- Carries the avionics battery just inside an aircraft's removable nose, where it can be reached by hand.
- The battery is 68 mm long, 76 wide and 20 high, weighs 210 g, and is held by a strap 20 mm wide and 1.5 thick. Its middle lies 66 mm ahead of the frame behind it.
- Supports: that frame's front face at 0, and a bar of the nose ring at 104 to 106.5 mm. The frame is 4 mm thick and has two slots for tabs, 20.4 mm wide and 3.4 high, their middles 30 mm to either side of the shelf's. The shelf is glued to frame and bar, which also holds it down against the foam.
- Below lie two larger batteries, their tops 11 mm under the shelf. A foam pad of 32 × 84 mm, stuck to the shelf's underside from 4 to 36 mm, presses on them.
- Load in a hard landing: 12 N, besides the foam's push.
- Yearly need: 40.

With 12 N on a span of 104 mm, strength hardly matters; the shelf needs flat faces for a battery above and a foam pad below. It is laser-cut from 3 mm plywood.

The outline is 92 mm wide, 8 mm more than the battery on each side. That leaves room for two strap slots, 24 × 3 mm, right beside the battery, with almost 6 mm of wood outside them. Two tabs enter the frame behind, and the front edge rests on the ring's bar and passes it by 2 mm.

A window of 50 × 56 mm lightens the middle. It starts 41 mm from the frame, so the foam pad keeps its full backing.

CAD program (CadQuery, mm):

```python
"""Pack shelf. Carries the avionics pack, just inside the nose ring.

X points forward and counts from the aircraft's origin: the front face of the frame behind, the brief's 0, lies at x = 672. The underside is at z = 0.
"""

import cadquery as cq

RING_X = 776
RING_T = 2.5
PLY = 3
FRAME_T = 4
NOSE_FRAME_X = 668
TAB_W = 20
TAB_Y = 30
STRAP_W, STRAP_T = 20, 1.5
PACK_X, PACK_SIZE = 738, (68, 76, 20)

half = PACK_SIZE[1] / 2 + 8
back = NOSE_FRAME_X + FRAME_T
front = RING_X + RING_T + 2

tray = cq.Workplane("XY", origin=(back, 0, 0)).box(
    front - back, 2 * half, PLY, centered=(False, True, False)
)
tabs = (
    cq.Workplane("XY", origin=(NOSE_FRAME_X + FRAME_T / 2, 0, 0))
    .rarray(1, 2 * TAB_Y, 1, 2)
    .rect(FRAME_T, TAB_W)
    .extrude(PLY)
)
window = (
    cq.Workplane("XY", origin=(PACK_X, 0, 0))
    .rect(50, 56)
    .extrude(PLY)
    .edges("|Z")
    .fillet(10)
)
strap_slots = (
    cq.Workplane("XY", origin=(PACK_X, 0, 0))
    .rarray(1, PACK_SIZE[1] + STRAP_T, 1, 2)
    .slot2D(STRAP_W + 4, 3)
    .extrude(PLY)
)

result = tray.union(tabs).cut(window).cut(strap_slots)
```
